Please design the bottom of a hexacopter's hub. It ties six arms together and also carries the battery's current, 90 A at peak, to six controllers. A colleague lays out the conductors; you do the body and its openings.

Datum is the hub's centre. The arms lie at 0, 60, 120, 180, 240 and 300 degrees. Each stands on your top face from R 101.6 to R 109, 28.3 mm wide, with two M2.5 threads at R 105, 10.5 mm either side of its axis. Screws come from below.

Accessories use M3 screws on the four sides of a 101 mm square, at 17 and 41 mm either side of each side's middle, and need 0.8 mm of adjustment each way along the side. Battery leads are soldered 55.5 mm from the centre, controller leads at R 77 on the arm axes.

A hard landing pulls an arm outward with 260 N. It flies outdoors, so mass counts. We need 20,000 a year.

The plate has to be structure and conductor carrier at once, so I make it a circuit board: 1.6 mm FR4, drilled and routed by the board supplier.

Six lobes reach R 112 and are 31 mm wide at the tip, so each arm's 28.3 mm foot is fully supported. Between them the edge comes in to 78.5 mm from the centre, which saves mass and still leaves room for the solder points. R22 blends keep sharp notches out of the lobe roots.

The twelve screw holes are 2.9 mm. If friction gives way at landing, two screws share 260 N, and 130 / (2.5 x 1.6) = 33 MPa of bearing is light for this laminate. There is 5.5 mm of board between hole and tip.

The accessory openings are sixteen slots of 5 x 3.4 mm, which clear M3 and give the 0.8 mm each way. I cut no lightening windows, because they would take width from the conductors.

CAD program (build123d, mm):

```python
"""Lower plate."""

import math
from build123d import *

ARMS = 6
ARM_PITCH = 360 / ARMS
ARM_ANGLES = [k * ARM_PITCH for k in range(ARMS)]
INNER_ROW, OUTER_ROW, POST_ROW = (86, 8.2), (106, 11.3), (105, 10.5)
PLATE_T = 1.6  # stock laminate
TIP_RADIUS, TIP_HALF, TIP_R, LOBE_FLARE = 112, 15.5, 1, 6
WAIST_RADIUS, WAIST_R = 78.5, 22
SCREW_HOLE = 2.9  # ISO 273 medium for M2.5
GEAR_SQUARE, GEAR_STATIONS, GEAR_SLOT = 101, (-41, -17, 17, 41), (5, 3.4)  # M3 slots for the builder's equipment


def slope(degrees):
    return math.tan(math.radians(degrees))


def polar(radius, degrees):
    return radius * math.cos(math.radians(degrees)), radius * math.sin(math.radians(degrees))


INNER_SCREWS, OUTER_SCREWS, POST_SCREWS = ([(x, y), (x, -y)] for x, y in (INNER_ROW, OUTER_ROW, POST_ROW))


def round_the_hub(points):
    """Points given for the arm on +x, repeated at all six arms."""
    return [tuple(Vector(*p).rotate(Axis.Z, angle))[:2] for angle in ARM_ANGLES for p in points]


def plate_outline():
    """Six square-ended lobes, joined by a straight waist with round blends."""
    along, across = polar(1, ARM_PITCH / 2)
    run = (TIP_RADIUS * along + TIP_HALF * across - WAIST_RADIUS) / (along - slope(LOBE_FLARE) * across)
    root_x, root_y = TIP_RADIUS - run, TIP_HALF + run * slope(LOBE_FLARE)
    lobe = [(root_x, -root_y), (TIP_RADIUS, -TIP_HALF), (TIP_RADIUS, TIP_HALF), (root_x, root_y)]
    with BuildSketch(mode=Mode.PRIVATE) as outline:
        Polygon(*round_the_hub(lobe), align=None)
        fillet([v for v in outline.vertices() if math.hypot(v.X, v.Y) < TIP_RADIUS], WAIST_R)
        fillet([v for v in outline.vertices() if math.hypot(v.X, v.Y) > TIP_RADIUS], TIP_R)
    return outline.sketch


with BuildPart() as plate:
    with BuildSketch():
        add(plate_outline())
        with PolarLocations(GEAR_SQUARE / 2, 4), Locations([(0, y) for y in GEAR_STATIONS]):
            SlotOverall(*GEAR_SLOT, rotation=90, mode=Mode.SUBTRACT)
    extrude(amount=PLATE_T)
    with Locations(round_the_hub(POST_SCREWS)):
        Hole(SCREW_HOLE / 2)

result = plate.part
```
